- Magnetises one pole of a twelve-pole motor. Needs at least 100 ampere-turns at 5.8 A rms, and at most 0.1 ohm cold.
- Pole: 6 mm wide, in a stack 94 mm long, with insulating saddles of 3.95 mm radius over both ends.
- Radial room on the saddle: 27.45 to 36.05 mm from the motor axis.
- The neighbouring poles stand 30° away with the same coil. A winding needle must pass between the two coils.
- Both ends go to a board 9 to 10.6 mm above the rear stack face. Its holes, across and along the pole, are at (−4.5, 35.5) and (6.6, 34.4).
- End turns must stay under 9 mm high.
- Yearly need: 60,000.

100/5.8 gives just over 17 turns, so I wind 18. Enamelled copper of 1.0 mm carries 5.8/0.785 = 7.4 A/mm². About 4 m of it has 0.09 ohm.

At a pitch of 1.07 mm, eight wires take 8.5 of the 8.6 mm on the saddle. The layers hold eight, seven and three turns. The third stays near the yoke, where the slot is wide; carried on to the pole shoe it would leave only 0.7 mm to the next coil. As wound, 2.8 mm stays free for the needle.

The half turns rise a little where layers cross, to about 8.4 mm at the board's end. The last one crosses back over the third layer to its own hole. Both tails stand 11.6 mm above the stack, 1 mm through the board for soldering.

The model, in build123d:

```python
"""Coil. Eighteen turns in three layers on the pole that lies on the y axis.

z runs along the motor axis from the front stack face; the rear face, with the board beyond it, is at z = 94.
"""

from build123d import *

STACK_LENGTH = 94
POLE_W = 6
YOKE = 37
INSULATOR_WALL = 0.8
INSULATOR_PLAY = 0.15
WIRE_D, WIRE_PITCH, LAYER_TURNS, TOP_TURNS, COIL_TAIL = 1, 1.07, 8, 3, 11.6  # the third layer lies where the slot is wide
COIL_OUTER = YOKE - INSULATOR_PLAY - INSULATOR_WALL - WIRE_PITCH / 2
COIL_HALF = POLE_W / 2 + INSULATOR_PLAY + INSULATOR_WALL + WIRE_D / 2 + 0.02


def coil_path():
    """The wire's straights as (across the pole, radius), and the z at which each turn to the next begins."""
    rows = [(0, k, k) for k in range(LAYER_TURNS)] + [(1, k, k) for k in range(LAYER_TURNS - 1, 0, -1)]
    rows += [(2, k, k % TOP_TURNS + 1) for k in range(1, TOP_TURNS + 1)]
    straights = [(side * (COIL_HALF + layer * WIRE_PITCH), COIL_OUTER - k * WIRE_PITCH) for layer, *places in rows for side, k in zip((-1, 1), places)]
    rise = [0] * (LAYER_TURNS - 1) + [0.6] + [1.2] * (LAYER_TURNS - 2)  # the second layer climbs over the crossing
    rise += [1.8] + [1.2] * (TOP_TURNS - 1)
    turns = [z for lift in rise for z in (0, STACK_LENGTH + lift)] + [-1.5]  # the last turn crosses back over the third layer to its seat
    return straights, turns


straights, turns = coil_path()
ends = [STACK_LENGTH + COIL_TAIL, *turns, STACK_LENGTH + COIL_TAIL]
with BuildPart() as part:
    with BuildLine() as wire:
        for k, here in enumerate(straights):
            Line((*here, ends[k]), (*here, ends[k + 1]))
            if k < len(turns):
                TangentArc((*here, turns[k]), (*straights[k + 1], turns[k]), tangent=(0, 0, 1 if k % 2 else -1))
    with BuildSketch(Plane((*straights[0], ends[0]))):
        Circle(WIRE_D / 2)
    sweep(path=wire.wire())

result = part.part
```
